- A lathe's tailstock needs a sliding member that presses a centre into the end of the work. 600 are needed a year.
- Datum: its front face when drawn back; distances run rearward.
- Body: honed 70 mm bore from 32 to 262 mm.
- Wiper: an O-ring of 3 mm cord at 22 mm, which must never meet an opening in the surface.
- Anti-rotation screw: M10, fixed in the body at 132 mm, its tip 31 mm from the axis.
- Hydraulic rod: M16 × 2 end, 24 mm long, its shoulder at 234 mm.
- Centre: Morse taper 3, 23.825 mm at the mouth, 81 mm deep.
- Motion: 95 mm forward, under pressure.
- Load: 5,026 N along the axis in work, 6,800 N at full supply pressure.
- Environment: coolant and fine chips at the front.

The outside slides under load past a wiper that holds grit, and the socket takes centres for years. Both need a hard skin over a tough core, so this is 16MnCr5, turned and keyed, case-hardened, then ground outside and in the taper.

At 69.97 mm it has 0.03 mm of play in the bore. The rod's shoulder sets the length at 234 mm. At full stroke 107 mm is still guided, about one and a half diameters.

The keyway is 10.1 mm wide and 5 mm deep, which leaves 1 mm under the screw's tip. It starts 126 mm from the front and runs out at the rear. Fully advanced, its front end stops 7 mm behind the wiper's groove, so the seal always rides on a whole surface.

The socket is 88 mm deep, giving the centre 7 mm of room at its end. A 2 mm cone at the nose leads the quill through the O-ring.

CAD program (build123d, mm):

```python
"""Quill, drawn back. Its front face, the brief's datum, lies at x = 236; x runs rearward along its axis."""

import math
from build123d import *

X, Y, Z = Vector(1, 0, 0), Vector(0, 1, 0), Vector(0, 0, 1)
HERE = Location()
CUT = Mode.SUBTRACT
AXES = {"X": (Y, Z, X), "Y": (X, Z, Y), "Z": (X, Y, Z)}


def point(frame, *at):
    return (frame * Location(Vector(*at))).position


def heading(frame, way):
    return point(frame, way) - frame.position


def rounded(corners, closed=True):
    """Lines and arcs through corners (u, v) or (u, v, radius)."""
    spots, runs, edges = [Vector(*c[:2]) for c in corners], [], []
    for k, (corner, p) in enumerate(zip(corners, spots)):
        if len(corner) > 2 and corner[2]:
            a, b = (spots[k - 1] - p).normalized(), (spots[(k + 1) % len(spots)] - p).normalized()
            half, r = math.radians(a.get_angle(b)) / 2, corner[2]
            runs.append([p + a * (r / math.tan(half)), p + (a + b).normalized() * (r / math.sin(half) - r), p + b * (r / math.tan(half))])
        else:
            runs.append([p])
    for k, run in enumerate(runs):
        following = runs[(k + 1) % len(runs)][0]
        if len(run) == 3:
            edges.append(Edge.make_three_point_arc(*run))
        if (closed or k + 1 < len(runs)) and (following - run[-1]).length > 1e-6:
            edges.append(Edge.make_line(run[-1], following))
    return Wire(edges)


def outline(*corners):
    return Face(rounded(corners))


def box_corners(u0, u1, v0, v1):
    return [(u0, v0), (u1, v0), (u1, v1), (u0, v1)]


def rect(u0, u1, v0, v1, r=0):
    return outline(*[(*c, r) for c in box_corners(u0, u1, v0, v1)])


def placed(sketch, axis, at, frame=HERE):
    u, v, w = AXES[axis]
    return sketch.moved(frame * Plane(w * at, u, u.cross(v)).location)


def pad(sketch, axis, a, b, frame=HERE, mode=Mode.ADD):
    """Extrudes one sketch or several from a to b along an axis of the frame."""
    extrude([placed(s, axis, a, frame) for s in (sketch if isinstance(sketch, list) else [sketch])], b - a, heading(frame, AXES[axis][2]), mode=mode)


def cut(sketch, axis, a, b, frame=HERE):
    pad(sketch, axis, a, b, frame, CUT)


def turn(profile, frame=HERE, mode=Mode.ADD):
    """Revolves a closed profile of (x, diameter) about the frame's x axis."""
    revolve(outline(*[(x, d / 2, *r) for x, d, *r in profile]).moved(frame), Axis(frame.position, heading(frame, X)), mode=mode)


def key_outline(middle, length, width):
    return rect(middle - length / 2, middle + length / 2, -width / 2, width / 2, width / 2)


TAIL_X = (268, 498)
QUILL_D = 70
QUILL_X = (236, 470)
MT3_D = 23.825
MT3_TAPER = 0.0502
QUILL_KEY_X = TAIL_X[0] + 100
QUILL_KEYWAY = (QUILL_KEY_X + 54, 120, 10.1)  # it runs out at the rear, and ends 7 behind the seal at full stroke


def morse(depth):
    return (QUILL_X[0] + depth, MT3_D - MT3_TAPER * depth)


a, b = QUILL_X
with BuildPart() as part:
    turn([morse(0), (a, QUILL_D - 4), (a + 2, QUILL_D - 0.03), (b, QUILL_D - 0.03), (b, 16), (b - 30, 16), (b - 30, 14), (a + 88, 14), morse(88)])  # MT3 socket
    cut(key_outline(*QUILL_KEYWAY), "Z", 30, 36)

result = part.part
```
